- Covers the oil filler and return filter under a truck's cab floor, and comes off for oil checks.
- The opening in the 5 mm steel floor is 176 mm front to rear and 80 mm across.
- Room from the opening's middle: 320 mm forwards, 155 mm rearwards, 110 mm towards the pedals, 105 mm towards the seat.
- It also carries the driver's ribbed mat, 370 × 186 mm and self-adhesive.
- A driver may stand on one foot over the opening: 1,000 N.
- The top must stay low enough not to trip anyone.
- Wet boots, some spilled oil; 300 needed yearly.

The mat sets the size, not the opening. I make the hatch 420 × 190 mm, so the mat lies on one flat piece and screw heads fit beyond its ends.

Lying on top of the floor, the plate is loaded in bending only over the 80 mm gap. In 3 mm S235, a foot spread over 100 mm gives 1,000 × 80 / 4 = 20 N m on a section modulus of 100 × 3² / 6 = 150 mm³, or 133 MPa. That is safe, and 3 mm makes only a small step.

It is a plain laser-cut blank, powder-coated, with 10 mm corners so that it doesn't catch a boot. Four 5.5 mm holes stand 12 mm in from the edges, clear of the mat. They take M5 screws into the floor, so the hatch comes off without lifting the mat.

The model, in CadQuery:

```python
"""Floor hatch. Carries the ribbed mat, and comes off to check the oil and change its filter.
The origin is the middle of the plate's underside, 62.5 mm forwards of the opening's middle and 5 mm towards the pedals; x points rearwards and y towards the seat."""

import cadquery as cq

CLEAR = {3: 3.4, 4: 4.5, 5: 5.5, 6: 6.6, 8: 9, 10: 11, 12: 13.5, 16: 17.5, 20: 22}
HATCH = (420, 190, 3)

hatch = (
    cq.Workplane("XY")
    .box(*HATCH, centered=(True, True, False))
    .edges("|Z")
    .fillet(10)
    .faces(">Z")
    .workplane(origin=(0, 0, HATCH[2]))
    .rarray(HATCH[0] - 24, HATCH[1] - 24, 2, 2)
    .hole(CLEAR[5])
)

result = hatch
```
